On each arm of a spraying drone, this piece joins a square arm tube (30 mm outside, 28 mm inside) to a motor box of 60 mm square tube, whose mouth is milled to 56.6 mm square and 14.5 mm deep. Measured from the box tube's end, the arm starts 13 mm away and has horizontal cross sleeves, 7.92 mm across, at 45 and 73 mm; inside the box, M4 screws enter from above and below at 10 mm and M3 panel screws from the side at 4 mm, all 22.5 mm off the centre lines. The rotor lifts with 120 N at 67 mm inside the box, two 4.5 mm power leads and a 2.5 mm signal lead pass through, and the yearly need is 800.

One solid piece has to fit two tubes closely and take threads, so it is milled from 6061-T6 bar. The spigot is cut first, while the stock is still stiff. It is 27.5 mm square and 69 mm long, which leaves 0.25 mm a side in the arm for epoxy, and both cross sleeves pass through it in 8.2 mm holes. A 23 mm bore leaves room for the leads above and below the sleeves.

At the arm's end the bending moment is 120 N x 80 mm = 9.6 N m. The bored spigot has a modulus of about 2,420 mm³ there, so the stress is only 4 MPa.

The other end is a 56.5 mm plug, 14 mm long, hollowed to leave a lug in each corner for the M4 and M3 threads. Between them, a 13 mm block with chamfered sides narrows the box toward the arm.

The model, in FreeCAD:

```python
"""Box root."""

import FreeCAD as App
import Part
from FreeCAD import Vector

ARM = 30
ARM_WALL = 1
ARM_BORE = ARM - 2 * ARM_WALL
CROSS_BOLTS = (32, 60)
BOX = 60
BOX_CHAMFER = 13
PLUG, PLUG_CORNER, PLUG_WALL, LUG, POCKET_R = 55.4, 2, 2, 10, 4.5        # PLUG only sizes the pocket; the plug itself measures ROOT_FIT
MOUTH_CORNER = 3.5
ROOT_FIT = 56.5
ROOT_PLUG = 14
LUG_SCREW = 22.5
ROOT_SCREW = 10
CAP_POCKET = 34
ROOT_FLOOR = 4
SPIGOT_PLAY, SPIGOT_L, SPIGOT_BORE, SPIGOT_HOLE, LEAD_IN = 0.5, 69, 23, 8.2, 0.6     # epoxy fills its play in the arm
SPIGOT = ARM_BORE - SPIGOT_PLAY
PANEL_SCREW = 4


def centred_box(x, y, height, z):
    """A box centred on the z axis that stands on height z."""
    return Part.makeBox(x, y, height, Vector(-x / 2, -y / 2, z))


def edges_at(shape, z):
    """The edges whose centres lie at height z."""
    return [e for e in shape.Edges if abs(e.CenterOfMass.z - z) < 0.01]


def rounded_box(x, y, height, z, radius):
    """A centred box with rounded upright edges."""
    box = centred_box(x, y, height, z)
    return box.makeFillet(radius, edges_at(box, z + height / 2))


def plug_pocket(plug):
    """A cross that leaves a lug for the screws in each corner of a plug."""
    span, gap = PLUG - 2 * PLUG_WALL, PLUG - 2 * LUG
    height = plug + PLUG_WALL
    middle = -plug + height / 2
    cross = centred_box(span, gap, height, -plug).fuse(centred_box(gap, span, height, -plug)).removeSplitter()
    cross = cross.makeFillet(POCKET_R, [e for e in edges_at(cross, middle)
                                        if max(abs(e.CenterOfMass.x), abs(e.CenterOfMass.y)) > gap / 2 + 1])
    cross = cross.makeFillet(PLUG_CORNER, [e for e in edges_at(cross, middle)
                                           if abs(abs(e.CenterOfMass.x) - abs(e.CenterOfMass.y)) < 0.01])
    return cross


def make_box_end(size, plug, floor):
    """A chamfered end above z = 0 and its plug below; y is the box's height."""
    end = centred_box(BOX, BOX, BOX_CHAMFER, 0)
    end = end.makeChamfer(BOX_CHAMFER - 0.5, [e for e in edges_at(end, BOX_CHAMFER)
                                              if abs(e.CenterOfMass.y) < 0.01])
    body = rounded_box(size, size, plug, -plug, MOUTH_CORNER)
    body = body.makeChamfer(LEAD_IN, edges_at(body, -plug))
    end = end.fuse(body).removeSplitter()
    end = end.cut(plug_pocket(plug))
    end = end.cut(rounded_box(CAP_POCKET, PLUG - 2 * PLUG_WALL, BOX_CHAMFER - floor, 0, POCKET_R))
    for y in (LUG_SCREW, -LUG_SCREW):
        end = end.cut(Part.makeCylinder(3 / 2, 2 * BOX, Vector(-BOX, y, -PANEL_SCREW), Vector(1, 0, 0)))          # M3
    return end.removeSplitter()


root = make_box_end(ROOT_FIT, ROOT_PLUG, ROOT_FLOOR)
spigot = rounded_box(SPIGOT, SPIGOT, SPIGOT_L, BOX_CHAMFER, PLUG_CORNER)
spigot = spigot.makeChamfer(LEAD_IN, edges_at(spigot, BOX_CHAMFER + SPIGOT_L))
root = root.fuse(spigot).removeSplitter()

holes = [Part.makeCylinder(SPIGOT_BORE / 2, ROOT_PLUG + BOX_CHAMFER + SPIGOT_L + 2, Vector(0, 0, -ROOT_PLUG - 1))]
for z in CROSS_BOLTS:
    holes.append(Part.makeCylinder(SPIGOT_HOLE / 2, 2 * BOX, Vector(-BOX, 0, BOX_CHAMFER + z), Vector(1, 0, 0)))
for x in (LUG_SCREW, -LUG_SCREW):
    holes.append(Part.makeCylinder(4 / 2, 2 * BOX, Vector(x, -BOX, -ROOT_SCREW), Vector(0, 1, 0)))            # M4
for hole in holes:
    root = root.cut(hole)

result = root.removeSplitter()
Part.show(result)
```
